Design the hub that joins a rubber tyre to a gearmotor in a small fighting robot; four a year. The shaft is 3 mm across and 10 long, with a flat that leaves 2.5 and begins 1.2 mm from the gearbox's face. A bearing bush stands 0.4 mm out of that face, and the shaft has a little end float. The tyre has a 15.1 mm bore, is 9 wide, and its inner side sits 4.5 mm from the face. Between the two, the hub passes a ledge 4.6 mm below the axis, and a guard wall stands 17 mm from the face. Stall torque is 0.08 N m. Wheel and motor go into the robot as one unit.

Everything here is round and light, so I turn it from 6061-T6 bar, from both ends.

A boss 8 mm across reaches 4 mm toward the motor. That leaves 0.6 mm over the ledge and a 2.5 mm wall for an M2 set screw, which lands on the shaft's flat 2 mm from the boss's end. At stall the screw and bore carry the torque without a key. The hub is simply pushed home against the bearing bush, and the shaft's end float then lets it run clear; it is drawn 0.1 mm off the bush.

The tyre's seat is 15 mm across, with 0.05 mm all round for glue, and a 16 mm rim at the outer side stops the tyre. A dish 13.4 across and 7.8 deep empties the hub from outside and leaves a 0.8 mm wall under the tyre and a 2 mm web.

CAD program (OpenSCAD, mm):

```openscad
// Wheel hub.

$fn = 96;

TYRE_W = 9;
HUB_D = 15;
RIM_D = 16;
RIM_T = 0.8;
DISH_D = 13.4;
DISH_DEPTH = 7.8;
HUB_BOSS_D = 8;
HUB_BOSS_L = 4;  // pushed home against the gearbox's bush, it runs clear by the shaft's end float
SHAFT_D = 3;
SET_SCREW_D = 2;
EDGE = 0.3;

// z = 0 is the tyre's inner side; the boss with the set screw points to the motor.
module wheel_hub() {
    face = TYRE_W + RIM_T;
    difference() {
        rotate_extrude()
            polygon([
                [SHAFT_D / 2, -HUB_BOSS_L + EDGE],
                [SHAFT_D / 2 + EDGE, -HUB_BOSS_L],
                [HUB_BOSS_D / 2 - EDGE, -HUB_BOSS_L],
                [HUB_BOSS_D / 2, -HUB_BOSS_L + EDGE],
                [HUB_BOSS_D / 2, 0],
                [HUB_D / 2 - EDGE, 0],
                [HUB_D / 2, EDGE],
                [HUB_D / 2, TYRE_W],
                [RIM_D / 2, TYRE_W],
                [RIM_D / 2, face],
                [DISH_D / 2, face],
                [DISH_D / 2, face - DISH_DEPTH],
                [SHAFT_D / 2, face - DISH_DEPTH]
            ]);
        translate([0, 0, -HUB_BOSS_L / 2])
            rotate([0, 90, 0])
                cylinder(d = SET_SCREW_D, h = HUB_BOSS_D);
    }
}

wheel_hub();
```
